Two signal lamps, 40 mm across with M16 x 1 barrels 6 mm long, stand upright 250 mm apart at the end of a lift table, and this part carries them and hides their leads. Taking the midpoint between the lamps as zero, the part rests on two spacers, 22 mm across and 40 mm high, over M8 threads in the table at -35 and +90 mm, and a conduit fitting with an M20 x 1.5 barrel 6 mm long enters level from the side at +15 mm. The table rises and falls all day in a dusty packing hall, people may knock the lamps, and 100 are needed a year.

A closed section keeps dust off the leads and needs no separate cover, so I saw the bar from 30 x 30 x 3 mm square tube in S235 and paint it black. At 290 mm long it runs 20 mm past each lamp's centre, which leaves room for a plug in each end.

The 3 mm wall takes the threads directly: three turns of M16 x 1 for each lamp, and two of M20 x 1.5 for the conduit. No nuts have to be held inside the tube.

The M8 screws clamp only the lower wall, through 9 mm holes, so tightening them cannot crush the tube. Their 13 mm heads go in through 14 mm holes in the top wall, which are plugged afterwards. All holes are drilled in a jig.

The part in build123d (millimetres):

```python
"""Lamp bar."""

from build123d import *

LAMP_BAR = (-255, 35)
LAMPS_X = (-235, 15)
LAMP_POSTS = (-145, -20)
LAMP_GLAND_X, LAMP_KEY_HOLE = -95, 14
CLEAR = {3: 3.4, 4: 4.5, 5: 5.5, 6: 6.6, 8: 9, 10: 11, 12: 13.5}
DOWN = (Align.CENTER, Align.CENTER, Align.MAX)


def bore(diameter, depth, points=((0, 0),), z=0):
    """Holes from height z downward."""
    with Locations([(x, y, z) for x, y in points]):
        Cylinder(diameter / 2, depth, align=DOWN, mode=Mode.SUBTRACT)


def box_tube(width, height, wall, length):
    """Rectangular tube along X, centred."""
    with BuildSketch(Plane.YZ) as section:
        RectangleRounded(width, height, 2 * wall)
        RectangleRounded(width - 2 * wall, height - 2 * wall, wall, mode=Mode.SUBTRACT)
    extrude(section.sketch, length / 2, both=True)


def front(y, x=0, z=0):
    return Pos(x, y, z) * Rot(90, 0, 0)


with BuildPart() as bar:
    box_tube(30, 30, 3, LAMP_BAR[1] - LAMP_BAR[0])
    bore(LAMP_KEY_HOLE, 3, [(x - sum(LAMP_BAR) / 2, 0) for x in LAMP_POSTS], 15)
    bore(CLEAR[8], 3, [(x - sum(LAMP_BAR) / 2, 0) for x in LAMP_POSTS], -12)
    bore(16, 3, [(x - sum(LAMP_BAR) / 2, 0) for x in LAMPS_X], 15)  # M16 x 1
    with Locations(front(-15, LAMP_GLAND_X - sum(LAMP_BAR) / 2)):
        bore(20, 5)  # M20 x 1.5

result = bar.part
```
